- Head of a compressor's intake valve, 3,000 a year. Suction pulls it down to open; control air lifts it shut.
- Datum: the floor under the open valve, z up. It slides on a fixed guide, 49.92 mm across and 58 high, with a piston ring for a 50 mm bore.
- The seat is a 45 degree cone, from 94 mm at z = 76 to 82 mm at z = 82. Travel is 35 mm.
- A separate skirt, 96 mm outside, meets the head at z = 41.8. Between them they hold an O-ring of 84 x 3, which must be replaceable.
- A spring pushes up in the middle with at least 4.4 N, through a collar of 11.4 x 2, whose 5 mm bore lets the control air through. It has to bear the valve; skirt, O-ring and collar piece weigh 1.7 N.
- Control air is at 5.5 to 15 bar. It must escape through the head, emptying the oil tank within four minutes.
- After a stop, the tank's pressure, up to 15 bar, can stand under the shut valve and press it on its seat.

Weight decides the material. The head has about 77,000 mm³, which is 2.0 N in aluminium. In steel it would be 6 N, more than the spring can lift. I turn it from 6061 bar, with bore, thread and O-ring seat in one holding.

Control air in the 50 mm bore lifts it with 0.55 x 1,963 = 1,080 N. The bore is 60 mm deep and clears the guide by 2 mm. Its sleeve has a 2 mm wall, which at 15 bar sees 1.5 x 50 / (2 x 2) = 19 MPa.

After a stop, 15 bar under the valve press it on its seat with up to 1.5 x 6,940 = 10,400 N. The head's own cone touches the seat from 87 to 82 mm, which is 664 mm² seen from above. Even without the skirt's help it bears 10,400 / 664 = 16 MPa there, little for 6061.

The skirt screws on with M56 x 1.5. The gap for the O-ring is 2.7 mm high, so the 3 mm cord is clamped by a tenth. Above it the head is a 45 degree cone that matches the seat. A 60 mm hexagon on top takes the spanner.

A 2 mm jet through the crown lets the control air out. I estimate 140 to 170 seconds to empty the tank, still to be tested.

CAD program (CadQuery, mm):

```python
"""Poppet. The head, with the sleeve that slides on the guide."""

import math

import cadquery as cq

LEAD_IN = 1
RELIEF = (2.3, 2.5)
POPPET_D = 96
POPPET_AF = 60
POPPET_TURN = 10
POPPET_SHOULDER, POPPET_NECK, POPPET_TOP, POPPET_ROOF = 40, 54, 67, 60  # heights above its foot
POPPET_CROWN = (4, 2)
POPPET_JOINT = 41.8
POPPET_GLAND = (83, 90, 2.7)
POPPET_THREAD = (56, 1.5)
POPPET_SLEEVE_D = 54
POPPET_SKIRT_ROOF = 34.5
POPPET_EYE, POPPET_DIMPLE = (32, 1.5), (16, 3.5)  # on its top: diameter, height or depth
POPPET_WAIST = (58, 3.5)  # under the hexagon: diameter, height
BLOW_DOWN_D = 2  # the jet in its crown lets the control air, and with it the sump, down to the air filter's side in 140 to 170 s
GUIDE_D = 50
GUIDE_POCKET = 11.5
ARBOR_COLLAR = (GUIDE_POCKET - 0.1, 2)


def turned(*points):
    """The body of a half section, given as (diameter, z)."""
    return (
        cq.Workplane("XZ")
        .polyline([(d / 2, z) for d, z in points])
        .close()
        .revolve(360, (0, 0), (0, 1))
    )


def flats(across_flats, low, high, turn=0):
    """The waste around a hexagon, which has a corner at the angle turn."""
    corner_r = across_flats / 2 / math.cos(math.pi / 6)
    angles = [math.radians(turn + 60 * i) for i in range(6)]
    return (
        cq.Workplane("XY", origin=(0, 0, low))
        .circle(across_flats)
        .polyline([(corner_r * math.cos(a), corner_r * math.sin(a)) for a in angles])
        .close()
        .extrude(high - low)
    )


def poppet_cone(z):
    """The diameter of the poppet's cone at a height."""
    return POPPET_D - 2 * (z - POPPET_SHOULDER)


neck, (root, _, gland), (run, rise), major = poppet_cone(POPPET_NECK), POPPET_GLAND, POPPET_CROWN, POPPET_THREAD[0]
(eye, eye_h), (dimple, dimple_deep), (waist, waist_h), lip = POPPET_EYE, POPPET_DIMPLE, POPPET_WAIST, POPPET_JOINT + gland
eye_top = POPPET_TOP + eye_h
pocket_roof = POPPET_ROOF + ARBOR_COLLAR[1]

poppet = turned(
    # sleeve and thread
    (POPPET_SLEEVE_D, 0),
    (POPPET_SLEEVE_D, POPPET_SKIRT_ROOF - LEAD_IN),
    (major, POPPET_SKIRT_ROOF),
    (major, POPPET_JOINT - RELIEF[1]),
    (POPPET_SLEEVE_D, POPPET_JOINT - RELIEF[1]),
    (POPPET_SLEEVE_D, POPPET_JOINT),
    # gland and cone
    (root, POPPET_JOINT),
    (root, lip),
    (poppet_cone(lip), lip),
    (neck, POPPET_NECK),
    # waist and crown
    (waist, POPPET_NECK),
    (waist, POPPET_NECK + waist_h),
    (neck, POPPET_NECK + waist_h),
    (neck, POPPET_TOP - rise),
    (neck - 2 * run, POPPET_TOP),
    # eye and dimple
    (eye, POPPET_TOP),
    (eye - 2 * LEAD_IN, eye_top),
    (dimple + 2 * LEAD_IN, eye_top),
    (dimple, eye_top - dimple_deep),
    # jet, pocket and guide bore
    (BLOW_DOWN_D, eye_top - dimple_deep),
    (BLOW_DOWN_D, pocket_roof),
    (GUIDE_POCKET, pocket_roof),
    (GUIDE_POCKET, POPPET_ROOF),
    (GUIDE_D, POPPET_ROOF),
    (GUIDE_D, LEAD_IN),
    (GUIDE_D + 2 * LEAD_IN, 0),
).cut(flats(POPPET_AF, POPPET_NECK, POPPET_TOP, POPPET_TURN))

result = poppet
```
